- The tailplane's upper and lower skins, 0.9 mm plastic, meet edge to edge along the leading edge. This part holds that seam together from inside, over the inner bay on each side.
- Bay: from a centre core that ends 15 mm from the centreline to a rib at 210 mm.
- Leading edge: swept back 8 degrees. The section is symmetric; 10 mm behind the edge it is about 14 mm high inside, slightly less outboard.
- Load: suction of about 2 kPa on the front 50 mm of skin; seeds and grass strike the edge.
- It is far behind the aircraft's balance point, so every gram counts.
- 40 a year, left and right together.

The skins' edges alone give the glue only 0.9 mm of width. A thin U-shaped strap behind the edge laps both. The nose is tightly curved, swept and tapering, so I sinter the strap in PA12 to the skins' inner shape, less 0.1 mm for glue. It needs no finish, being closed in.

It runs from 16 to 209 mm, 1 mm clear of core and rib, so it never decides where they sit. It reaches 10 mm back from the leading edge, and its wall is 0.8 mm to save mass.

Suction pulls each skin with 0.002 x 50 = 0.1 N per mm of span. Over a lap of about 10 mm that is 0.01 MPa, so the strap could hardly be too short for strength. The lap also backs the seam where grass strikes it. The section is symmetric, and the same strap turned over serves the other side.

CAD program (build123d, mm):

```python
"""Inner stabiliser strap, as it lies on the left side.
x points forward, y outboard from the centreline, z up from the seam. The leading edge, at the skins' inner face, meets the centreline at x = -123."""

import functools
from build123d import *

GLUE = 0.1
HINGE_GAP = 2.5
CORE_WALL = 0.8
STAB_EDGE = (-123, -186)
STAB_HALF = 445
STAB_END = 6.3
ELEVATOR_X = -268
ELEVATOR_EDGE = -314
STAB_RIB_Y = 210
STAB_NOSE = 10
CUT, KEEP = Mode.SUBTRACT, Mode.INTERSECT


def between(rows, at):
    """The second value of the rows at the first, on straight lines."""
    (a, p), (b, q) = next(((r, s) for r, s in zip(rows, rows[1:]) if at <= s[0]), rows[-2:])
    return p + (q - p) * (at - a) / (b - a)


def foil_wire(sides, skirt=0):
    """Closes one or both sides of a section; one side ends on the chord, or by skirt beyond it."""
    edges, ends = [], []
    for points, tangents, tail in sides:
        edges.append(Edge.make_spline(points, tangents=[t.normalized() for t in tangents], scale=False))
        if (tail - points[-1]).length > 1e-6:
            edges.append(Edge.make_line(points[-1], tail))
        ends.append(tail)
    if len(sides) == 1:
        nose, way = sides[0][0][0], sides[0][1][0].Z
        ends += [Vector(ends[0].X, nose.Y, -way * skirt), Vector(nose.X, nose.Y, -way * skirt), nose]
    return Wire(edges + [Edge.make_line(a, b) for a, b in zip(ends, ends[1:]) if (a - b).length > 1e-6])


def stab_side(y, up, out, rear):
    """One side of the stabiliser's NACA 00 section, as far as the rear spar."""
    nose, spar = between([(0, STAB_EDGE[0]), (STAB_HALF, STAB_EDGE[1])], abs(y)), ELEVATOR_X + HINGE_GAP
    naca = lambda x: (lambda s: 0.2969 * s ** 0.5 - 0.126 * s - 0.3516 * s ** 2 + 0.2843 * s ** 3 - 0.1015 * s ** 4)((nose - x) / (nose - ELEVATOR_EDGE))
    at = lambda x: Vector(x, y, up * STAB_END * naca(x) / naca(spar))
    places = [nose + (spar - rear - nose) * f for f in (0, 0.006, 0.03, 0.08, 0.18, 0.35, 0.55, 0.8, 1)]
    ways = [Vector(0, 0, up)] + [at(x - 0.01) - at(x) for x in places[1:]]
    points = [at(x) + Vector(w.Z, 0, -w.X).normalized() * (up * out) for x, w in zip(places, ways)]
    points[-1] = Vector(places[-1], y, points[-1].Z)
    return points, [ways[0], ways[-1].normalized()], points[-1]


def stab_foil(y, out, up=0, skirt=0, rear=0):
    return foil_wire([stab_side(y, s, out, rear) for s in ([up] if up else [1, -1])], skirt)


@functools.cache
def stab(out, start, end, up=0, skirt=0, rear=0):
    """The stabiliser between two stations; rear carries it on past the rear spar, or stops it short."""
    return Solid.make_loft([stab_foil(y, out, up, skirt, rear) for y in ([start, 0, end] if start < 0 < end else [start, end])], ruled=True)


start = 16
end = STAB_RIB_Y - 1

nose = lambda y: between([(0, STAB_EDGE[0]), (STAB_HALF, STAB_EDGE[1])], y)
with BuildPart() as strap:
    with BuildSketch():
        Polygon((0, start), (0, end), *[(nose(y) - STAB_NOSE, y) for y in (end, start)], align=None)
    extrude(amount=20, both=True)
    add(stab(-GLUE, start - 1, end + 1), mode=KEEP)
    add(stab(-GLUE - CORE_WALL, start - 2, end + 2), mode=CUT)

result = strap.part
```
